The control units in the nose of a warehouse vehicle, about 1.5 kg, need one common floor; 200 a year. From the vehicle's middle (x forward, y left), M5 posts of equal height stand at (87, ±270), (272, ±268) and (366, ±70), and frame ribs as high run under y = ±181 and x = 210. On top go two motor drivers at (150, ±228), holes 92 x 60 mm; a computer at (270, 94) and a switch at (258, 184), holes 94 and 60 mm apart in y; a circuit board at (266, −133), holes 80 x 100 mm; a scanner at (352, 0), holes 26 mm apart in x; and M3 cover posts at (334, ±57). A relay, 45 x 120 mm over its ears, rises past at (237, −12) and must lift out. Cables come up near (244, ±243) and (335, ±112). Free room ends at x = 388 and y = ±282; a moving motor reaches x = 191 and cables rising beside it x = 200, and lamps need 25 mm inside the cut front corners.

One flat sheet carries all units at one height. It is laser-cut from 1.9 mm galvanised steel, which needs no coating. With posts and ribs beneath it, the light load needs no folded edges.

The outline is a U. Its middle begins at x = 204, 4 mm clear of the rising cables, and two arms run back to x = 78 for the drivers. The front corners are cut on a slant, which leaves the lamps and their leads at least 26 mm from the body's outline.

A notch round the relay, open toward the rear, is 122 mm wide and ends 2 mm ahead of it, so the relay lifts out with the tray in place.

Fourteen holes of 5.4 mm take pressed-in M4 nuts, and six of 4.2 mm take M3 nuts and standoffs. All screws then go in from above, with no nut to hold below. Four 30 mm holes take rubber grommets where cables rise.

CAD program (CadQuery, mm):

```python
"""Front tray."""

import cadquery as cq

SIDES = (1, -1)  # left, right
CLEAR = {2.5: 2.9, 3: 3.4, 4: 4.5, 5: 5.5, 6: 6.6, 8: 9}  # clearance holes
CLINCH = {3: (4.2, 6.3, 1.5), 4: (5.4, 7.9, 2)}  # self-clinching nuts: hole, body, height
SHEET = 1.9
CORNERS = [(392, 146), (322, 270), (284, 288)]
DECK_SCREW = (334, 57)
SCANNER_X = 352
SKIRT_IN = 3.7
DRIVER_AT = (150, 228)
DRIVER_PITCH = (92, 60)
FRONT_POSTS = [(87, 270), (272, 268), (366, 70)]
FRONT_TRAY = [(204, 177), (78, 177), (78, 278), (281, 278), (CORNERS[0][0] - SKIRT_IN - 0.8, 100)]  # its left half; the nose ends 0.8 behind the vehicle's front panel, and backs it
GROMMET_AT, GROMMET = [(244, 243), (335, 112)], (30, 25, 35, 2.2, 0.6)  # hole, bore, flange, its thickness, barb
COMPUTER, COMPUTER_AT = (80, 84, 28), (270, 94)
IO_AT = (266, -133)
IO_PITCH = (80, 100)
RELAY, RELAY_AT = (45, 100, 115), (237, -12)  # it stands on the base plate, its terminals above the tray
SWITCH, SWITCH_AT = (50, 50, 23), (258, 184)
EAR = 10
CRADLE_PITCH = 26


def rectangle(dx, dy, at=(0, 0)):
    return [(at[0] + i * dx / 2, at[1] + j * dy / 2) for i, j in ((-1, -1), (1, -1), (1, 1), (-1, 1))]


def both(points):
    """The points on the left, then their mirror images on the right."""
    return [(x, side * y) for side in SIDES for x, y in points]


def ears(size, at=(0, 0)):
    """The two screw holes of a bought box."""
    return [(at[0], at[1] + side * (size[1] + EAR) / 2) for side in SIDES]


IO_HOLES, GROMMETS = rectangle(*IO_PITCH, IO_AT), both(GROMMET_AT)
CRADLE_SCREWS = [(SCANNER_X + side * CRADLE_PITCH / 2, 0) for side in SIDES]
DRIVER_SCREWS = [p for at in both([DRIVER_AT]) for p in rectangle(*DRIVER_PITCH, at)]
FRONT_SCREWS = ears(COMPUTER, COMPUTER_AT) + ears(SWITCH, SWITCH_AT)
TRAY_NUTS = DRIVER_SCREWS + FRONT_SCREWS + CRADLE_SCREWS


def tray(corners, holes):
    sheet = cq.Workplane("XY").polyline(corners).close().extrude(SHEET).edges("|Z").fillet(4)
    for points, d in holes:
        sheet = sheet.faces(">Z").workplane(origin=(0, 0, SHEET)).pushPoints(points).hole(d)
    return sheet


(x, y), half = RELAY_AT, RELAY[1] / 2 + EAR + 1
notch = [(FRONT_TRAY[0][0], y - half), (x + RELAY[0] / 2 + 2, y - half), (x + RELAY[0] / 2 + 2, y + half), (FRONT_TRAY[0][0], y + half)]  # the relay lifts out through it

result = tray(
    FRONT_TRAY + [(x, -y) for x, y in FRONT_TRAY[::-1]] + notch,
    [
        (both(FRONT_POSTS), CLEAR[5]),
        (TRAY_NUTS, CLINCH[4][0]),
        (IO_HOLES + both([DECK_SCREW]), CLINCH[3][0]),
        (GROMMETS, GROMMET[0]),
    ],
)
```
